An operator closes the hood of a packing machine by a bar across its front, and an arm at each end ties that bar to the hood; at two a machine, 600 arms are needed a year. The arm stands on the front face of a steel frame tube 30 mm high, and from the middle of that face the bar's axis lies 38 mm forward and 13 mm up. The bar is aluminium, 22 mm in diameter and tapped M6 in its ends, with a 30 mm foam grip round its middle, and a rough pull of 150 N in any direction may fall on one arm alone.

Both ends of the bar can use the same flat plate, so I laser cut one shape from 6 mm mild steel, weld it upright on the tube and powder coat it with the frame.

The arm runs straight from the middle of the tube's face to the bar and is 24 mm wide. Its round end covers the 22 mm bar with 1 mm to spare, and a 6.6 mm hole takes the M6 screw. Cut off upright at the tube, the root is 24 / cos 19° = 25.4 mm high and stays within the tube's 30 mm.

A sideways pull decides the thickness. On one arm it gives 150 x 38 = 5,700 N mm at the root, and 5,700 / (25.4 x 6² / 6) = 37 MPa. The same force up or down gives only about 9 MPa.

The part in CadQuery (millimetres):

```python
"""Handle bracket."""

import math
import cadquery as cq

CLEAR = {3: 3.4, 4: 4.5, 5: 5.5, 6: 6.6, 8: 9, 10: 11}
HOOD_Y = (40, 562)
FRAME_Z = 901
FRAME_H = 30
HANDLE_Y = 2
HANDLE_Z = 929
HANDLE_BRACKET_T = 6
HANDLE_BRACKET_W = 24

eye, half = (HANDLE_Y - HOOD_Y[0], HANDLE_Z - FRAME_Z - FRAME_H / 2), HANDLE_BRACKET_T / 2
length = 2 * math.hypot(*eye) + HANDLE_BRACKET_W
angle = math.degrees(math.atan2(eye[1], eye[0]))

bracket = cq.Workplane("YZ").slot2D(length, HANDLE_BRACKET_W, angle).extrude(half, both=True)
bracket = bracket.cut(
    cq.Workplane("XY").box(2 * HANDLE_BRACKET_T, length, length, centered=(True, False, True))
)
bracket = bracket.cut(
    cq.Workplane("YZ").moveTo(*eye).circle(CLEAR[6] / 2).extrude(HANDLE_BRACKET_T, both=True)
)

result = bracket
```
